A pallet lift has a lid that rises 60 mm on ramps. The side wanted here guides the lid lengthwise and sideways, and ends its way up. Datum: the beam's middle, on its underside; y along, z up.

- It stands on the edge of a 6 mm sole, which has notches 60.3 long at y 0, ±90, ±230 and ±380.
- A bronze block on the lid, 40 long with its corners rounded by 2, spans z 10 to 57 when down. It overlaps this part by 6 mm in thickness and pushes along y with 1.15 kN.
- Roller pins with hubs 16 across cross it at y ±300, z 24 when down. Washer flanges on them, 34 across, run 1.5 mm off its outer face and guide the lid sideways.
- M6 screws in the lid cross it at y ±450, z 11 when down. They must be stopped after 61 mm of rise.
- The lid's underside is at z 102 when down; its end pieces begin at y ±508.
- Welding may shift this part by 0.8 mm.
- Four per carrier, 240 a year.

Only the bronze block needs a fit; everything else just has to pass. So I make one 8 mm S235 plate, 1,010 long with its top at z 101, laser cut with seven tabs that stand in the sole's notches for welding.

The block's slot is cut with 1.5 mm of stock on each flank. After welding, both flanks are milled to 40.3, so the weld's shift doesn't reach the fit. At full rise 29 mm of flank still bear: 1,150 / (6 x 29) = 6.6 MPa. The middle tab runs on under the slot as a bridge 8 high, which keeps the two halves in one piece.

The pins' slots are open at the top and 20 wide; the screws' slots are open below and 10 wide. Both leave 2 mm a side, more than the weld can take. The washers' flanges overlap the plate by 7 mm on each side of a pin's slot, and the weld leaves at least 0.7 of their 1.5 mm. The screws' slots end at z 75, where a 6 mm screw stops after 61 mm of rise.

The part in CadQuery (millimetres):

```python
"""Lift cheek."""

import cadquery as cq

LIFT_L = 1200
LIFT_H = 107
LIFT_RISE = 60
LID_T = 5
NOSE_L = 60
SOLE_T = 6
CHEEK_T = 8
GIB_PLAY = 0.15
CHEEK_TABS, TAB_L, TAB_Z = (90, 230, 380), 60, 1  # each cheek stands in notches of the sole's edge, one in the middle and three to each end, and is welded from outside
GIB_FLOOR, GIB_RELIEF = TAB_Z + CHEEK_T, 8  # the middle tab bridges the guide block's slot
PIN_YS = (-300, 300)
PIN_Z = 24
SPACER_D = 16
LID_END = LIFT_L / 2 - NOSE_L
GIB_L = 40
KEEPER_YS = (-450, 450)
KEEPER_Z = 11
OVERTRAVEL = 1
CHEEK_FROM, CHEEK_TOP = GIB_L / 2 + GIB_PLAY, LIFT_H - LID_T - 1


def bars(ys, width, low, high):
    """Upright bars of the cheek's thickness, centred on each of ys, from low to high."""
    return (
        cq.Workplane("XY")
        .pushPoints([(y, low) for y in ys])
        .rect(width, high - low, centered=(True, False))
        .extrude(-CHEEK_T)
    )


def is_mouth(edge):
    """Whether an upright edge is at the mouth of a pin's or a keeper's slot."""
    c = edge.Center()
    return any(
        abs(abs(c.x) - y) < SPACER_D and abs(c.y - z) < 1
        for y, z in ((PIN_YS[1], CHEEK_TOP), (KEEPER_YS[1], SOLE_T))
    )


def lift_cheek(start):
    end = LID_END - 35
    pin_foot = PIN_Z - SPACER_D / 2 - 2
    keeper_foot = KEEPER_Z + LIFT_RISE + OVERTRAVEL + 3
    tab_ys = [0, *CHEEK_TABS, *(-y for y in CHEEK_TABS)]

    plate = bars([0], 2 * end, SOLE_T, CHEEK_TOP).edges("|Z and >Y").fillet(5)
    tabs = bars(tab_ys, TAB_L, TAB_Z, SOLE_T)
    pins = bars(PIN_YS, SPACER_D + 4, pin_foot, CHEEK_TOP).edges("|Z and <Y").fillet(8)
    keepers = bars(KEEPER_YS, 10, SOLE_T, keeper_foot).edges("|Z and >Y").fillet(4)
    gib = bars([0], 2 * start, GIB_FLOOR, CHEEK_TOP)
    relief = bars([0], GIB_L + 8, GIB_FLOOR, GIB_FLOOR + GIB_RELIEF).edges("|Z and <Y").fillet(4)

    return (
        plate.union(tabs)
        .cut(pins)
        .cut(keepers)
        .cut(gib)
        .cut(relief)
        .edges("|Z")
        .filter(is_mouth)
        .fillet(1)
    )


def make_lift_cheek():
    """A whole side: the guide block runs in its middle slot. The pins run clear in the slots from above; the keepers end their way in the slots from below.
    Drawn lying flat: x is the beam's y, y is its z, and the outer face is at z = 0.
    The middle slot is drawn as milled after welding; the laser cuts lift_cheek(CHEEK_FROM - 1.5)."""
    return lift_cheek(CHEEK_FROM)


result = make_lift_cheek()
```
